A cam handle locks each folding arm of a drone by pulling on a rod. This pin joins the two.

- The handle is forked. Its legs lie between 6 and 10.4 mm on either side of the rod's axis and will be bored to suit the pin, up to 13 mm.
- The handle swings 110 degrees about the pin, by hand, several times a day.
- The rod meets the pin at right angles, midway between the legs. It has an M6 thread, and turning it must adjust the lock's length.
- Pull in the rod: 1,100 N, for as long as the arm is locked.
- The pin must stay in the fork through years of vibration, yet come out for service.
- Pesticide, fertiliser, mud.
- Four per drone, 120,000 a year.

The rod screws straight through the pin, so a tapped M6 hole crosses it just where it bends most. Each leg takes 550 N, 8.2 mm from the middle, which makes 4.5 N m. On a pin of 11.9 mm with that hole, the stress is about 95 MPa. A 10 mm pin would see about 250, more than the 215 MPa yield of soft 304. So the legs are bored to 12 mm.

A 15 mm head holds one side. On the other, a groove 11.4 mm in diameter takes a standard circlip for 12 mm shafts, which comes off for service. Together they leave about half a millimetre of side play, and the handle swings freely.

At 120,000 a year the pin is headed from stainless wire, with the groove rolled. Only the cross hole is drilled and tapped. Passivating finishes it against the fertiliser.

The part in CadQuery (millimetres):

```python
"""Rod shaft."""

import cadquery as cq

ROD_SHAFT_D = 12
ROD_SHAFT_BORE_D = 6  # tapped, at its major diameter
CLIP_D, CLIP_GROOVE = 11.4, (-11.7, -10.6)  # DIN 471, 12 x 1

shaft = (
    cq.Workplane("XY", origin=(0, 0, -14.5))
    .circle(ROD_SHAFT_D / 2 - 0.05)
    .extrude(10.6 + 14.5)
    .faces(">Z")
    .workplane()
    .circle(7.5)
    .extrude(13.6 - 10.6)
    .faces("<Z or >Z")
    .edges()
    .fillet(0.5)
)

groove = (
    cq.Workplane("XY", origin=(0, 0, CLIP_GROOVE[0]))
    .circle(14 / 2)
    .circle(CLIP_D / 2)
    .extrude(CLIP_GROOVE[1] - CLIP_GROOVE[0])
)
bore = cq.Workplane("YZ").circle(ROD_SHAFT_BORE_D / 2).extrude(ROD_SHAFT_D, both=True)

result = shaft.cut(groove).cut(bore)
```
